We need the piece that joins a supply's removable cover to its floor along each side. Work from the case's centreline and the top of the floor, an aluminium sheet that can be spot-welded.

- The cover's inner face is 98.8 mm out. Both parts get about 0.07 mm of powder coat a side.
- Three M3 screws come through the cover 10.5 mm up, 100 mm apart, the middle one at mid-length. They are undone at every cleaning.
- Two locating pegs, 3.2 mm in diameter and 0.7 mm high, stand on the floor 91 mm out and 70 mm either side of mid-length.
- Circuit-board posts reach out to 85.1 mm.
- The end panels leave 254 mm of length.

Someone will lift the whole supply by its cover, so allow 40 N over both sides. A stray 40 kHz field rules out steel. Quantity: 4,000 a year.

The rail has to hold threads upright beside the cover and offer a flat foot for welding, so it is an L bent from 1.2 mm aluminium 5052: an 18 mm wall and a 13 mm foot, 240 mm long. That leaves 7 mm free at each end. Turret punching and one brake bend need no special tooling.

Two 3.4 mm holes in the foot drop over the pegs, 7.5 mm from the wall's outer face. This puts the wall 98.5 mm out, 0.3 mm inside the cover, which is room for both coats of powder. The foot ends 85.5 mm out, just clear of the board posts.

Plain 1.2 mm sheet would give an M3 screw only 2.4 turns of thread. Each hole is therefore drawn into a collar 1.1 mm high, giving 2.3 mm or 4.6 turns, which suits screws that are undone often. The collars point inward, so the face toward the cover stays flat.

The part in CadQuery (millimetres):

```python
"""Side rail. The origin is at mid-length, on the wall's outer face and the top of the floor;
x runs inward to the case's centreline, 98.5 mm away."""

import cadquery as cq

LENGTH = 280
SHEET, BEND_R = 1.2, 1.2
BASE_T = 1.5  # the floor's thickness; SIDE_Z counts from its underside
LIP = 13  # spot-weld flange of panels and rails
RAIL_L = 240
RAIL_H = 18
PEG_INSET = 7.5
PEG_SPOTS = (-70, 70)
M3 = 3
M3_CLEAR = 3.4
COLLAR_H = 1.1
SIDE_YS, SIDE_Z = [LENGTH / 2 + 100 * k for k in (-1, 0, 1)], 12

side_spots = [(y - LENGTH / 2, SIDE_Z - BASE_T) for y in SIDE_YS]

# Bent angle: flange on the XY plane, web standing on the YZ plane
rail = (
    cq.Workplane("XZ")
    .polyline([(0, 0), (LIP, 0), (LIP, SHEET), (SHEET, SHEET), (SHEET, RAIL_H), (0, RAIL_H)])
    .close()
    .extrude(RAIL_L / 2, both=True)
    .edges("|Y and <X and <Z")
    .fillet(BEND_R + SHEET)
    .edges(cq.selectors.NearestToPointSelector((SHEET, 0, SHEET)))
    .fillet(BEND_R)
)

# Extruded collars of the tapped M3 holes, standing on the sheet's inner face
collars = (
    cq.Workplane("YZ", origin=(SHEET, 0, 0))
    .pushPoints(side_spots)
    .circle((M3 + SHEET) / 2)
    .extrude(COLLAR_H)
)
tapped_holes = (
    cq.Workplane("YZ")
    .pushPoints(side_spots)
    .circle(M3 / 2)
    .extrude(SHEET + COLLAR_H)
)
peg_holes = (
    cq.Workplane("XY")
    .pushPoints([(PEG_INSET, y) for y in PEG_SPOTS])
    .circle(M3_CLEAR / 2)
    .extrude(SHEET)
)

result = rail.union(collars).cut(tapped_holes).cut(peg_holes)
```
